A servo motor hangs inside a cage of six rods, and this plate gathers the rods' thrust into the fork below. The rods are Ø12 with M8 ends, evenly spaced on a 132 mm circle; they shoulder on the plate's upper face and take domed nuts, 13 mm across flats, underneath. The fork sits centrally on the lower face, 56 x 44 mm, with a Ø19.95 spigot 4 mm long and four M6 threads on 43 x 28 mm, 13 mm deep. The motor's end hangs 5 mm above the upper face. Thrust reaches 9 kN in either direction. The plant is indoors, and 240 plates a year are wanted.

This is a disc in bending: load enters round the fork and leaves at the rods, about 40 mm further out. With 12 mm of thickness, a rough ring section at 25 mm radius, less the four screws' counterbores, gives 9000 x 41 / (113 x 12² / 6) = 136 MPa. That suits 6061-T6 and saves weight on a moving leg.

The diameter of 150 mm just covers the domed nuts, whose corners reach 73.5 mm from the middle. The four M6 heads would foul the motor if they stood on the surface, so they sink into 6.5 mm counterbores; 5.5 mm of plate stays under each head. The 20 mm bore takes the fork's spigot and keeps the thrust on the axis. Rod holes of 8.4 mm allow for small errors of pitch. The disc is turned, drilled on the mill and left bare.

CAD program (build123d, mm):

```python
"""Cage plate."""

import math
from build123d import *

FORK_PILOT = 20
FORK_PITCH = (43, 28)
CAGE_D = 150
CAGE_T = 12
CAGE_R = 66
CLEARANCE = {3: 3.2, 4: 4.5, 5: 5.5, 6: 6.6, 8: 9}
COUNTERBORE = {6: (11, 6.5), 8: (14, 9)}
STUD_HOLE = 8.4
DOWN = (Align.CENTER, Align.CENTER, Align.MAX)
HERE = Location()


def sin(angle):
    return math.sin(math.radians(angle))


def cos(angle):
    return math.cos(math.radians(angle))


def polar(azimuth, r, side=0):
    return r * cos(azimuth) - side * sin(azimuth), r * sin(azimuth) + side * cos(azimuth)


def ring(r, count, first=0):
    return [polar(first + 360 * k / count, r) for k in range(count)]


def corners(pitch, centre=(0, 0)):
    return [(centre[0] + i * pitch[0] / 2, centre[1] + k * pitch[1] / 2) for i, k in ((-1, -1), (1, -1), (1, 1), (-1, 1))]


def at(points, z=0, turn=HERE, on=HERE):
    return [on * Pos(x, y, z) * turn for x, y in points]


def contour(start, *steps, bore=False):
    """A turned line as (radius, z). Each step is (diameter, z of its end[, chamfer]); every outer corner is chamfered."""
    way, line = -1 if bore else 1, []
    for k, (d, end, *edge) in enumerate(steps):
        for z, along, other in ((start, 1, k - 1), (end, -1, k + 1)):
            drop = way * (d - steps[other][0]) / 2 if 0 <= other < len(steps) else d
            c = min(edge[0] if edge else 0.5, drop)
            for corner in [(d / 2 - way * c, z), (d / 2, z + along * c)][::along] if c > 0 else [(d / 2, z)]:
                if not line or math.dist(corner, line[-1]) > 1e-6:
                    line.append(corner)
        start = end
    return line


def half_section(outside, inside=None):
    with BuildSketch(Plane.XZ) as half:
        Polygon(*outside, *(inside or [(0, outside[0][1]), (0, outside[-1][1])])[::-1], align=None)
    return half.sketch


def drilled(d, depth):
    Cylinder(d / 2, depth, align=DOWN, mode=Mode.SUBTRACT)


def counterbored(d, depth, sunk=None):
    drilled(CLEARANCE[d], depth)
    drilled(COUNTERBORE[d][0], sunk or COUNTERBORE[d][1])


CAGE_RODS = ring(CAGE_R, 6)
CAGE_PLATE_LINES = contour(0, (CAGE_D, CAGE_T, 0.8)), contour(0, (FORK_PILOT, CAGE_T), bore=True)

with BuildPart() as plate:
    revolve(half_section(*CAGE_PLATE_LINES), Axis.Z)
    with Locations(*at(CAGE_RODS, CAGE_T)):
        drilled(STUD_HOLE, CAGE_T)
    with Locations(*at(corners(FORK_PITCH), CAGE_T)):
        counterbored(6, CAGE_T)

result = plate.part
```
